Each of the gripper's three suction chambers is a hollow profile, 186 × 36 mm, that must be closed at both ends.

From the centre of the end face, its hollows span x −80 to −41, −29 to 29 and 41 to 80, each 26.5 mm high. All three are under a vacuum of 0.6 bar. The profile has M5 threads at (±86, ±12) and, in the webs between the hollows, at (±35, 0). A rubber gasket goes between.

We also want two spare M10 × 1 ports into the middle hollow, closed by screw plugs until someone needs them. The chambers already overhang the carton, so keep the closure thin. Six per gripper make 1,200 a year.

The spare ports set the thickness: 6 mm gives an M10 × 1 thread six full turns. Strength asks for less, since the vacuum presses with 3,604 × 0.06 = 216 N, spread over the whole plate.

So it is a flat plate, laser-cut from 6061-T6 and tapped. Its outline is the profile's own 186 × 36 mm, with corners rounded by 1 mm.

I use all six screw positions. With the corner screws alone, the gasket would have to seal over 172 mm between them. The two in the webs cut that to spans of 51, 70 and 51 mm and press the plate down where the hollows part.

The ports are at x ±14 on the centre line. Both open fully into the middle hollow and stay clear of the web screws.

The model, in OpenSCAD:

```openscad
// Chamber end.

$fn = 96;
eps = 0.01;

CLEAR_5 = 5.5;
CHAMBER_W = 186;
CHAMBER_H = 36;
END_T = 6;
WEB_AT = 35;
CHAMBER_SCREWS = [
    for (x = [-86, 86], y = [-12, 12]) [x, y],
    [-WEB_AT, 0],
    [WEB_AT, 0]
];
CHAMBER_PORTS = [[-14, 0], [14, 0]];
END_PORT_D = 10;  // spare ports, tapped M10 x 1 right through


module oblong(w, h, r) {
    offset(r) square([w - 2 * r, h - 2 * r], center = true);
}

module bored(d, z0, z1, at) {
    for (p = at)
        translate([p.x, p.y, z0 - eps])
            cylinder(d = d, h = z1 - z0 + 2 * eps);
}

module end_blank(w, h, t, screws) {
    difference() {
        linear_extrude(t) oblong(w, h, 1);
        bored(CLEAR_5, 0, t, screws);
    }
}


difference() {
    end_blank(CHAMBER_W, CHAMBER_H, END_T, CHAMBER_SCREWS);
    bored(END_PORT_D, 0, END_T, CHAMBER_PORTS);
}
```
